Body for a roller pump on a deck sloping 17°, 150 a year. Datum: rotor axis and deck surface; y uphill, z out of the deck.

- Steel track ring: 62 bore, 66 outside, z 12.5 to 30, open toward -x, kept from turning by an M3 set screw at x 21, z 19
- Tubing, 4.1 mm: in and out at the -x side, y ±20, z 20, laid in from above; a stop collar on each leg, for a seat 9 wide and 3 deep in the -x face
- Drive housing below: 24 spigot up to z 9, three M3 on a 44 circle, 50 × 1.5 O-ring
- Deck: M4 screws from below at x -46 and 27, y ±29
- Reed switch, 5 mm: x -43.5, up to z 27, locked from the -x side
- Lid above z 30: hinge feet 10 wide, 3 thick, M3 at x 25, y ±30; M4 catch screws at x -46, y ±31

Rotor torque is 1 N m. Spilled saline must drain. Free deck: x -80 to 100, y ±60.

Saline, disinfectant and many small threads in a run of 150 suit a block of acetal, milled and coloured through. It measures 90 by 76 by 30 mm.

The track's 66 mm seat is finished in the same set-up as the 24 mm bore for the drive's spigot. The rollers then run true to the track. Below the seat the well narrows to 62 mm, which leaves a ledge for the ring, and the floor is 9 mm thick.

Two throats 11 mm wide lead the tube to the rotor, and an 8 mm radius blends their outer walls into the seat so the tube meets no corner. The tube drops into 4.2 mm holes through 3 mm slits; it has to be squeezed through, so it does not climb out. The holes do not grip it lengthwise, and the rollers drag it along: its collars stop in 9 mm seats, 3 mm deep, outside the holes.

A 2.5 mm hole drains the well at its lowest point, on the downhill side. Grooves underneath take the O-ring and a gasket against the deck.

The model, in build123d:

```python
"""Pump body."""

import math
from collections import namedtuple
from functools import cache
from build123d import *

sin = lambda degrees: math.sin(math.radians(degrees))
cos = lambda degrees: math.cos(math.radians(degrees))
BOTH = (-1, 1)
DOWN = (Align.CENTER, Align.CENTER, Align.MAX)
X, Y, Z = Vector(1, 0, 0), Vector(0, 1, 0), Vector(0, 0, 1)
PITCH = {3: 0.5, 4: 0.7, 5: 0.8, 6: 1, 8: 1.25}
CLEAR = {3: 3.4, 4: 4.5, 5: 5.5, 6: 6.6, 8: 9}
SUNK = 2.24
GROOVE_W = 2.6
TUBE_D = 4.2
PUMP_X = (-54, 36)
PUMP_W = 76
PUMP_H = 30
PUMP_R = 4
TRACK_D = 62
TRACK_FLOOR = 9
HOSE_Z, HOSE_Y, HOSE_SLIT, HOSE_SEAT, THROAT_X, THROAT_W, THROAT_R = 20, 20, 3, (9, 3), -43, 11, 3.5
PUMP_SCREWS = [(x, k * 29) for x in (-46, 27) for k in BOTH]
PUMP_GASKET = (84, 70, 3)
PUMP_GROOVE = 1.6
HOUSING_GROOVE = (51.5, 2.1, 1.15)
CATCHES = [(-46, k * 31) for k in BOTH]
HINGE_Y = 30
HINGE_W = 10
HINGE_SCREW_X = 25
HINGE_FOOT = 3
HINGE_PLAY = 0.2
REED_X = -43.5
REED_D = 5
REED_TOP = 27
REED_SCREW_Z = 21
TRACK_WALL = 2
TRACK_LEDGE = 12.5
THROAT_BLEND = 8
TRACK_SCREW_AT = (21, 19)
DRAIN_D = 2.5  # the well drains onto the deck from its lowest point
HOUSING_SPIGOT = 24
HOUSING_PCD = 44
Holes = namedtuple("Holes", "at way d depth kind through sink pitch", defaults=("drill", False, 0, 0))


def at_z(points, z):
    return [(x, y, z) for x, y in points]


def at_y(points, y):
    return [(x, y, z) for x, z in points]


def ring(diameter, count, start=0):
    return [(diameter / 2 * cos(start + k * 360 / count), diameter / 2 * sin(start + k * 360 / count)) for k in range(count)]


def shifted(points, by):
    return [(x + by[0], y + by[1]) for x, y in points]


def facing(at, way):
    """A place whose z points the given way."""
    return Plane(at, z_dir=way).location


def pilot(holes):
    """Diameter and depth that are drilled before tapping or reaming."""
    pitch = holes.pitch or PITCH.get(holes.d, 0)
    under, beyond = {"tap": (pitch, 2 * pitch), "ream": (0.2, 0.8)}.get(holes.kind, (0, 0))
    return round((holes.d - under) * 10 + 0.01) / 10 if under else holes.d, holes.depth + beyond * (not holes.through)


def bore(*patterns):
    """Drills, reams, taps and countersinks the open part."""
    for holes in patterns:
        with Locations(*[facing(p, -Vector(holes.way)) for p in holes.at]):
            Cylinder(holes.d / 2, holes.depth, align=DOWN, mode=Mode.SUBTRACT)
            if pilot(holes)[1] > holes.depth:
                Cylinder(pilot(holes)[0] / 2, pilot(holes)[1], align=DOWN, mode=Mode.SUBTRACT)
            if holes.sink:
                Cone(holes.d / 2, holes.sink / 2, (holes.sink - holes.d) / 2, align=DOWN, mode=Mode.SUBTRACT)


def band(w, l, r, width):
    """Plan of a gasket, or of its groove, from its middle line."""
    with BuildSketch() as plan:
        RectangleRounded(w + width, l + width, r + width / 2)
        RectangleRounded(w - width, l - width, r - width / 2, mode=Mode.SUBTRACT)
    return plan.sketch


HINGE_SCREWS = [(HINGE_SCREW_X, k * HINGE_Y) for k in BOTH]
PUMP_HOLES = [
    Holes([(0, 0, TRACK_FLOOR)], -Z, HOUSING_SPIGOT, TRACK_FLOOR, "mill", True),
    Holes(at_z(ring(HOUSING_PCD, 3), TRACK_FLOOR), -Z, CLEAR[3], TRACK_FLOOR, through=True, sink=3 * SUNK),
    Holes(at_z(CATCHES, PUMP_H), -Z, 4, 13, "tap", sink=4 * SUNK),
    Holes(at_z(HINGE_SCREWS, PUMP_H - HINGE_FOOT), -Z, 3, 8, "tap"),
    Holes(at_z(PUMP_SCREWS, 0), Z, 4, 10.5, "tap"),
    Holes([(REED_X, 0, 0)], Z, REED_D + 0.1, REED_TOP),
    Holes([(PUMP_X[0], k * HOSE_Y, HOSE_Z) for k in BOTH], X, *HOSE_SEAT, "mill"),
    Holes([(PUMP_X[0], k * HOSE_Y, HOSE_Z) for k in BOTH], X, TUBE_D, THROAT_X - PUMP_X[0], through=True),
    Holes([(PUMP_X[0], 0, REED_SCREW_Z)], X, 4, REED_X - PUMP_X[0], "tap"),
    Holes([(0, -PUMP_W / 2, TRACK_FLOOR + DRAIN_D / 2)], Y, DRAIN_D, (PUMP_W - TRACK_D) / 2 + 0.1, through=True),
    Holes(at_y([TRACK_SCREW_AT], -PUMP_W / 2), Y, 3, PUMP_W / 2 - TRACK_SCREW_AT[0], "tap", True)]
TRACK_SEAT = Holes([(0, 0, PUMP_H)], -Z, TRACK_D + 2 * TRACK_WALL, PUMP_H - TRACK_LEDGE, "mill")


def pump_plan():
    with BuildSketch() as plan:
        with Locations((PUMP_X[0], 0)):
            RectangleRounded(PUMP_X[1] - PUMP_X[0], PUMP_W, PUMP_R, align=(Align.MIN, Align.CENTER))
    return plan.sketch


pump_band = lambda width: Pos(X=sum(PUMP_X) / 2) * band(*PUMP_GASKET, width)


def throats():
    with BuildSketch() as pair, Locations(*[(THROAT_X, k * HOSE_Y) for k in BOTH]):
        RectangleRounded(-THROAT_X, THROAT_W, THROAT_R, align=(Align.MIN, Align.CENTER))
    return pair.sketch


def track_seat():
    """The track's seat, blended into the throats' outer walls."""
    with BuildSketch() as seat:
        Circle(TRACK_SEAT.d / 2)
        add(throats())
        fillet([v for v in seat.vertices() if abs(v.Y) > HOSE_Y and v.X > THROAT_X + THROAT_W], THROAT_BLEND)
    return seat.sketch


@cache
def make_pump_body():
    groove, width, depth = HOUSING_GROOVE
    with BuildPart() as body:
        extrude(pump_plan(), amount=PUMP_H)
        with BuildSketch(Plane.XY.offset(PUMP_H)):
            Circle(TRACK_D / 2)
            add(throats())
        extrude(amount=TRACK_FLOOR - PUMP_H, mode=Mode.SUBTRACT)
        extrude(Pos(Z=TRACK_LEDGE) * track_seat(), amount=TRACK_SEAT.depth, dir=Z, mode=Mode.SUBTRACT)
        with Locations(*[(PUMP_X[0], k * HOSE_Y, HOSE_Z) for k in BOTH]):
            Box(THROAT_X - PUMP_X[0], HOSE_SLIT, PUMP_H, align=(Align.MIN, Align.CENTER, Align.MIN), mode=Mode.SUBTRACT)
        with BuildSketch(Plane.XY.offset(PUMP_H)), Locations(*shifted(HINGE_SCREWS, (HINGE_W, 0))):
            SlotCenterToCenter(2 * HINGE_W, HINGE_W + HINGE_PLAY)
        extrude(amount=-HINGE_FOOT, mode=Mode.SUBTRACT)
        with BuildSketch():
            Circle((groove + width) / 2)
            Circle((groove - width) / 2, mode=Mode.SUBTRACT)
        extrude(amount=depth, mode=Mode.SUBTRACT)
        extrude(pump_band(GROOVE_W), amount=PUMP_GROOVE, dir=Z, mode=Mode.SUBTRACT)
        bore(*PUMP_HOLES)
    return body.part


result = make_pump_body()
```
